Half of the earthed guard round a 48 V busbar; two alike face each other. Datums: centre plane, live blade's tip, mid-height.

The pair must fit 35 mm wide, from 8.8 ahead to 53 behind, with a 20 mm mouth, a 45° lead-in and bare earth faces inside. Height available: 2122 mm.

M4 clamping screws, 30 long, cross 31 behind at ±144, ±432, ±720 and ±1008. Heads and nuts must stay within the 35 mm. All but the inner two shift up to 1 mm lengthwise with heat. End caps have ears 14 x 2 mm, 25 behind, at ±1054.

Three brackets hold the rear face by M4 screws 7 mm each side of centre, at -1033, 41 and 1033. A 100 N plug may bend the pair 0.5 mm at most.

Air must cool the bars, but no M4 screw may fall in. 4,000 a year.

Folded sheet gives guide, earth contact and beam in one piece. I use 1.5 mm galvanised steel, whose bare zinc serves as earth face where the powder coat is masked.

The wall runs 10 mm from the centre plane, then steps out behind the screws to the full 17.5 mm. In this waist the washers, heads and nuts stay inside the envelope. The front edge flares at 45°, opening the mouth from 20 to about 29 mm. A rear flange stiffens the section and carries the mounts.

The pair has about 97,000 mm⁴, so 100 N in the middle of the longest span, 1074 mm, bends it 0.13 mm.

The inner two clamping holes are round, 4.5 mm; the others are 7 mm slots, which allow 1.5 mm each way. Vents are 42 x 3 mm, too narrow for an M4 screw. Tapped collars, 1.5 mm high, give the mounting screws four turns. There are four, mirrored about mid-height; one stays spare so that both halves are alike.

The part in CadQuery (millimetres):

```python
"""Cage half."""

from math import sqrt
import cadquery as cq


def both(*values):
    return [s * v for v in values for s in (-1, 1)]


CAGE_T = 1.5  # sheet of the busbar's cage
BEND_R = 3  # inside radius
SEAM = 0.3
M4_CLEAR = 4.5
OU = 48
UNITS = 44
CAGE_W, MOUTH, CAGE_FRONT, CAGE_REAR, CAGE_GAP = 35, 20, -8.8, 53, 2
CAGE_L, BAR_L = 2116, 2100
FLARE, FLARE_Y = 4, CAGE_FRONT + CAGE_T / sqrt(2)  # the mouth's 45 degree lead-in, wider than the clip's float; the earth face follows it
WAIST, SHOULDER_Y = MOUTH / 2 + CAGE_T, 38  # the waist keeps screws and nuts inside the envelope
BACK_Y = SHOULDER_Y + CAGE_W / 2 - WAIST
CAGE_SECTION = [(WAIST + FLARE, FLARE_Y), (WAIST, FLARE_Y + FLARE), (WAIST, SHOULDER_Y), (CAGE_W / 2, BACK_Y), (CAGE_W / 2, CAGE_REAR), (CAGE_GAP / 2, CAGE_REAR)]
MITRE = CAGE_T * (sqrt(2) - 1)  # shift of the inside corner along the wall at a 45 degree bend
CAGE_INSIDE = [
    (WAIST + FLARE - CAGE_T / sqrt(2), CAGE_FRONT),
    (WAIST - CAGE_T, FLARE_Y + FLARE - MITRE),
    (WAIST - CAGE_T, SHOULDER_Y + MITRE),
    (CAGE_W / 2 - CAGE_T, BACK_Y + MITRE),
    (CAGE_W / 2 - CAGE_T, CAGE_REAR - CAGE_T),
    (CAGE_GAP / 2, CAGE_REAR - CAGE_T),
]
FIXED_Z, SLIDING_Z = both(3 * OU), both(9 * OU, 15 * OU, 21 * OU)  # bars and insulator grow from the middle stations as they warm
STATION_Y = 31
STATION_Z = FIXED_Z + SLIDING_Z
STATION_SLOT = (7, M4_CLEAR)
VENT, VENTS = (42, 3), [(y, n * OU) for y in (19, 25, 31) for n in range(-21, 22) if n * OU not in STATION_Z]
CAP_Z = BAR_L / 2 + 3
CAP_T = 2
EAR_Y = 25
EAR_W = 14
EAR_SLOT, EAR_SLOTS = (EAR_W + 2 * SEAM, CAP_T + SEAM), [(EAR_Y, z) for z in both(CAP_Z + CAP_T / 2)]
DECK = 100
RAIL_L = UNITS * OU + 10
BAY_Z = DECK + RAIL_L / 2
COLLAR_H = 1.5  # sheet and collar hold 4 turns of M4 (1.5 Nm) in the cage
STAY_TOP = 1174
CAGE_SCREW = 4
CAGE_SCREW_X = 7
CAGE_SCREW_Z = 28
CAGE_HOLES = [(CAGE_SCREW_X, z + CAGE_SCREW_Z - BAY_Z) for z in (DECK, STAY_TOP)]
CAGE_HOLES += [(x, -z) for x, z in CAGE_HOLES]  # one stays spare, so that both halves are alike
CUT = 2 * CAGE_T  # reach of the cuts to each side of a face


def at_x(*values):
    """Picks the edges that lie at one of the given x."""
    return lambda edge: any(abs(edge.Center().x - x) < 0.01 for x in values)


wall = cq.Workplane("YZ", origin=(WAIST, 0, 0))
back = cq.Workplane("XZ", origin=(0, CAGE_REAR - CAGE_T, 0))

# folded sheet, with the inside and then the outside of its bends
cage = (
    cq.Workplane("XY")
    .polyline(CAGE_SECTION + CAGE_INSIDE[::-1])
    .close()
    .extrude(CAGE_L / 2, both=True)
)
cage = cage.edges("|Z").filter(at_x(WAIST, CAGE_W / 2 - CAGE_T)).fillet(BEND_R)
cage = cage.edges("|Z").filter(at_x(WAIST - CAGE_T, CAGE_W / 2)).fillet(BEND_R + CAGE_T)

# stations
cage = (
    cage.copyWorkplane(wall)
    .pushPoints([(STATION_Y, z) for z in FIXED_Z])
    .circle(M4_CLEAR / 2)
    .cutBlind(CUT, both=True)
    .copyWorkplane(wall)
    .pushPoints([(STATION_Y, z) for z in SLIDING_Z])
    .slot2D(*STATION_SLOT, 90)
    .cutBlind(CUT, both=True)
)

# tapped collars, drawn up from the inside of the back
cage = (
    cage.copyWorkplane(back)
    .pushPoints(CAGE_HOLES)
    .circle((CAGE_SCREW + CAGE_T) / 2)
    .extrude(COLLAR_H)
    .copyWorkplane(back)
    .pushPoints(CAGE_HOLES)
    .circle(CAGE_SCREW / 2)
    .cutBlind(CUT, both=True)
)

# vents and slots for the caps' ears
cage = (
    cage.copyWorkplane(wall)
    .pushPoints(VENTS)
    .slot2D(*VENT, 90)
    .cutBlind(CUT, both=True)
    .copyWorkplane(wall)
    .pushPoints(EAR_SLOTS)
    .rect(*EAR_SLOT)
    .cutBlind(CUT, both=True)
)

result = cage
```
